In a chiller's refrigerant circuit, liquid passes down from a stop valve into the filter-drier below it. Design the connection between the two.

- The drier's socket faces up and the valve's faces down, on one vertical axis. Their mouths are 330 mm apart once all is in place. The valve is still loose until then, and is lowered together with the connection.
- Both sockets are for brazing: 42.1 mm in bore and 20 mm deep, with a 39 mm passage beyond.
- 3 l/s of liquid R134a flows through. Keep it to about 2.5 m/s.
- The circuit's relief valve opens at 24 bar.
- The connection stands in the open air, uninsulated, and is never taken apart in service.
- Make 120 a year.

Two sockets on one axis ask for nothing more than a straight tube. It is sawn from copper, which brazes into both and doesn't rust outdoors.

The length is 330 + 2 × 20 = 370 mm, so each end reaches the bottom of its socket and the braze has its full 20 mm of lap. At 42 mm outside, it has 0.05 mm all round for the filler to be drawn in.

A wall of 1.5 mm leaves a bore of 39 mm, level with the passages beyond, so there is no step in the flow. The liquid runs at 3,000,000 / 1,195 mm² = 2.5 m/s.

At 24 bar the wall carries 2.4 × 42 / (2 × 1.5) = 34 MPa. Brazing softens copper to a yield of roughly 60 MPa, and the tube stays under that.

The part in build123d (millimetres):

```python
"""Liquid riser."""

from build123d import *

DRIER_Z = 405
DRIER_PORT_HIGH = 100
VALVE_REACH = 55
LIQUID_D = 42
LIQUID_WALL = 1.5
LIQUID_TOP_Z = 890
SOCKET = 20
CUT = Mode.SUBTRACT


def sleeve(outside, inside, length, bolts=(), bolt_d=0):
    """A ring, disc or tube along x from 0, with its bolt holes."""
    with BuildPart() as piece:
        with BuildSketch(Plane.YZ):
            Circle(outside / 2)
            if inside:
                Circle(inside / 2, mode=CUT)
            if bolts:
                with Locations(*bolts):
                    Circle(bolt_d / 2, mode=CUT)
        extrude(amount=length)
    return piece.part


low = DRIER_Z + DRIER_PORT_HIGH - SOCKET
top = LIQUID_TOP_Z - VALVE_REACH + SOCKET

result = sleeve(LIQUID_D, LIQUID_D - 2 * LIQUID_WALL, top - low)
```
